- Links a humanoid's hips to the underside of the boom head that carries it.
- Datum: the vertical waist axis where it meets the head's flat underside; x to the back.
- Above: a 12.7 mm floor with M10 threads at x −18 and 22, and two 8 mm locating pins pointing down at (2, −11) and (2, 11). The second pin is relieved, so it locates only along x.
- A hip column, 44.45 mm square, stands on this part's upper face, centred at x −157.
- Load: the legs' weight with both legs raised forward bends it with 125 N m at the front screw. A foot that catches while the boom swings twists it about the vertical with 65 N m.
- It must go back to the same place after the legs have been taken off.
- Dry, indoors. Needed: one per year.

A short cantilever that is bent and twisted wants a closed section, and the column is square, so I saw the arm from the same size of tube: 44.45 mm with 3.175 mm walls. Mild steel welds to the column.

At the front screw the holes take some of the walls away. With the tube's rounded corners about 5,000 mm³ remain, so 125 N m gives 25 MPa.

The tube is 223 mm long. It runs 6 mm past the column in front, for the weld, and 16 mm past the rear screw.

Two 11 mm holes go right through for M10 screws. The 38.1 mm inside leaves room for a solid spacer round each, so that full tightening does not crush the walls, and friction under the floor takes the twist.

The two pin holes are reamed to 8.02 mm in the upper wall only, with a small lead-in. They bring the arm back to its place when the legs are hung again.

The part in OpenSCAD (millimetres):

```openscad
/* Pelvis arm. The origin is on the waist axis at the tube's mid-height, 22.225 mm below the head's underside. */

$fn = 96;

CLEAR_10 = 11;
PIN_LEAD = 0.3;
NOSE_X = -430;
PELVIS_TUBE = 44.45;
PELVIS_WALL = 3.175;
PELVIS_X = -587;
PELVIS_BOLTS = [-18, 22];
PELVIS_PINS = [[2, -11], [2, 11]];
PELVIS_PIN_HOLE = 8.02;

x_min = PELVIS_X - NOSE_X - PELVIS_TUBE / 2 - 6;
x_max = PELVIS_BOLTS[1] + 16;
eps = 0.01;

module rounded_rectangle(w, h, r) {
    offset(r) square([w - 2 * r, h - 2 * r], center = true);
}

module tube_section(w, h, wall) {
    difference() {
        rounded_rectangle(w, h, 1.5 * wall);
        rounded_rectangle(w - 2 * wall, h - 2 * wall, 0.5 * wall);
    }
}

// A hole from z = 0 down to a depth; lead is a chamfer at the top face.
module lead_hole(d, depth, lead) {
    translate([0, 0, -depth - eps]) cylinder(d = d, h = depth + 2 * eps);
    translate([0, 0, -lead]) cylinder(r1 = d / 2, r2 = d / 2 + lead + eps, h = lead + eps);
}

difference() {
    translate([x_min, 0, 0])
        rotate([90, 0, 90])
            linear_extrude(x_max - x_min)
                tube_section(PELVIS_TUBE, PELVIS_TUBE, PELVIS_WALL);

    for (x = PELVIS_BOLTS)
        translate([x, 0, 0])
            cylinder(d = CLEAR_10, h = PELVIS_TUBE + 2, center = true);

    for (p = PELVIS_PINS)
        translate([p[0], p[1], PELVIS_TUBE / 2])
            lead_hole(PELVIS_PIN_HOLE, PELVIS_WALL, PIN_LEAD);
}
```
